The upper side of a charging connector's handle needs a surface that a wet or cold hand can hold while pushing with 100 N, and the six screw wells beneath it must be closed against rain. Measure from the front end of the grip's axis. The handle there is an oval that narrows toward the tail, from about 40 to 30 mm wide and 46 to 32 high, with a recess 0.5 mm deep over its top from about -2 to 110 mm, whose lower edges run 3 to 6.5 mm above the axis. The wells cross the axis height at 33, 68 and 102 mm, 8.5 mm to each side, and lean 30° toward the front. They are 6 mm wide at the screw seat, 9 mm up the well from there, and open outward by 0.6° a side; the screw heads are 2.4 mm high. Make 30,000 a year.

One soft moulding covers the handle and plugs the wells. TPU grips well when wet and resists wear. The skin is 1.3 mm thick: 0.5 sits in the recess, so the edges can't be peeled up easily, and 0.8 stands proud for the fingers.

It is glued in. Over roughly 100 x 45 mm, a 100 N push shears the glue by only 0.02 MPa.

Six studs reach down the wells. They are 0.08 mm larger than the wells across and follow the same 0.6° flare, so they tighten only as they go home. A tapered nose leads each one in, and it stops 0.6 mm above the screw head. Each stud is hollow, 4 mm inside, which lets it give and avoids a thick lump that would sink the visible face.

The part is injection moulded and pulled along the studs. The front edge leans 33°, three more than the studs, so it comes free of the steel.

The part in CadQuery (millimetres):

```python
"""Upper grip. Zero is the centre of the connector's front rim, with z toward the car and y up along the studs.
The grip's axis starts at z = -97 and slopes down 30° toward the tail."""

from math import cos, hypot, radians, sin, tan
import cadquery as cq

GATE_ROOM = 0.6  # gap between the handle and the collar in front of it
CLAMP_X = 8.5
COLLAR_Z = -38
MOUTH_Z = COLLAR_Z - GATE_ROOM  # the handle's front end
GRIP_Z = -97
GRIP_ANGLE = 30
GRIP_L = 126
BULKHEADS = (33, 68, 102)
COVER_WELL = 6
STUD_Z = 11
HANDLE = [(MOUTH_Z, 0, 0, 35, 35, 28), (-50, 0, 0, 34.6, 34.6, 27.6), (-62, 0, 0, 33.9, 33.9, 27.2),
          (-74, 0, 0, 33, 33, 26.7), (-86, 0, 0, 31.6, 31.6, 26.2), (-93, -0.5, 1, 29, 29, 25.5),
          (-98, -2.5, 8, 22, 24.5, 24), (-107, -6, 18, 18.3, 22.3, 24), (-119, -11.5, 26, 16.8, 21, 26),
          (-133, -18.5, 30, 16.5, 20.7, 30), (-147, -26.5, 30, 16.5, 20.5, 30), (-161, -34.5, 30, 16.3, 20, 30),
          (-174, -42.5, 30, 15.9, 18.8, 30), (-186, -50, 30, 15.3, 17.2, 30), (-197, -57, 30, 14.5, 15.3, 30),
          (GRIP_Z - GRIP_L * cos(radians(GRIP_ANGLE)), -GRIP_L * sin(radians(GRIP_ANGLE)), GRIP_ANGLE, 13.5, 13.5, 30)]
UPPER_PANEL = ((-10, 32, 0), (9, 3, 4), (55, 6.5, 300), (105, 5, 8), (118, 34, 0))
GRIP_PROUD, GRIP_SUNK = 0.8, 0.5
GRIP = cq.Location((0, 0, GRIP_Z), (-GRIP_ANGLE, 0, 0)) * cq.Location((0, 0, 0), (0, 180, 0))  # z runs down the grip
GRIP_BED = cq.Location((0, 0, -1), (GRIP_ANGLE, 0, 0))  # its inverse leans the screws 30° toward the front, with their zero 1 mm up from the axis
GRIP_FRAMES = [GRIP * cq.Location((0, 0, z), (-90, 0, 0)) * GRIP_BED.inverse for z in BULKHEADS]
COVER_SCREWS = [frame * cq.Location((x, 0, 0)) for frame in GRIP_FRAMES for x in (-CLAMP_X, CLAMP_X)]
GRIP_SIDE = cq.Plane(origin=(0, 0, 0), xDir=(0, 0, 1), normal=(-1, 0, 0))


def peg(d, z0, z1, draft=0.6):
    """A round post or hole, d across at z0, that narrows toward z1."""
    high = abs(z1 - z0)
    return cq.Solid.makeCone(d / 2, d / 2 - high * tan(radians(draft)), high,
                             cq.Vector(0, 0, z0), cq.Vector(0, 0, z1 - z0))


def handle_form(inset=0):
    """The handle as a solid, inset from its skin."""
    rows = [[u + share * (v - u) for u, v in zip(a, b)] for a, b in zip(HANDLE, HANDLE[1:]) for share in (0.25, 0.75)]
    rows, wires = [HANDLE[0], *rows, HANDLE[-1]], []
    for k, (z, y, tilt, wide, high, flat) in enumerate(rows):
        before, after = rows[max(k - 2, 0)], rows[min(k + 2, len(rows) - 1)]
        less = inset * hypot(1, (before[4] - after[4]) / (before[0] - after[0]))
        points = []
        for t in (radians(a) for a in range(-90, 270, 10)):
            oval = hypot(cos(t) / (wide - less), sin(t) / (high - less))
            r = (oval ** 30 + (max(sin(t) + 0.02 * abs(cos(t)), 0) / (flat - less)) ** 30) ** (-1 / 30)
            points.append(cq.Vector(r * cos(t), r * sin(t), 0))
        edge = cq.Edge.makeSpline(points, periodic=True, parameters=list(range(37)))
        wires.append(cq.Wire.assembleEdges([edge]).moved(cq.Location((0, y, z), (-tilt, 0, 0))))
    return cq.Solid.makeLoft(wires)


def panel(corners, reach=30):
    """The room of a grip panel, right across the handle; its two ends run on outward by reach."""
    ends = []
    for a, b in (corners[:2], corners[:-3:-1]):
        a, b = cq.Vector(*a[:2]), cq.Vector(*b[:2])
        ends.append((a + (a - b).normalized() * reach).toTuple()[:2])
    first, last = ends
    outline = cq.Sketch().polygon([first, *(c[:2] for c in corners[1:-1]), last, first])
    for x, y, r in corners[1:-1]:
        outline = outline.vertices(cq.selectors.NearestToPointSelector((x, y, 0))).fillet(r).reset()
    room = cq.Workplane(GRIP_SIDE).workplane(offset=-reach).placeSketch(outline).extrude(2 * reach)
    return cq.Workplane(obj=room.val().moved(GRIP))


def skin(corners):
    return panel(corners).intersect(handle_form(-GRIP_PROUD)).cut(handle_form(GRIP_SUNK))


def grip_studs():
    """Hollow studs that plug the wells of the cover's screws"""
    stud = (
        cq.Workplane(obj=peg(COVER_WELL + 0.16, STUD_Z + 1, 30, -0.6))
        .union(peg(COVER_WELL + 0.16, STUD_Z + 1, STUD_Z, 15))
        .cut(peg(COVER_WELL - 2, STUD_Z, 30))
        .solids()
        .val()
    )
    studs = cq.Compound.makeCompound([stud.moved(screw) for screw in COVER_SCREWS])
    return cq.Workplane(obj=studs).intersect(handle_form())


result = skin(UPPER_PANEL).union(grip_studs())
```
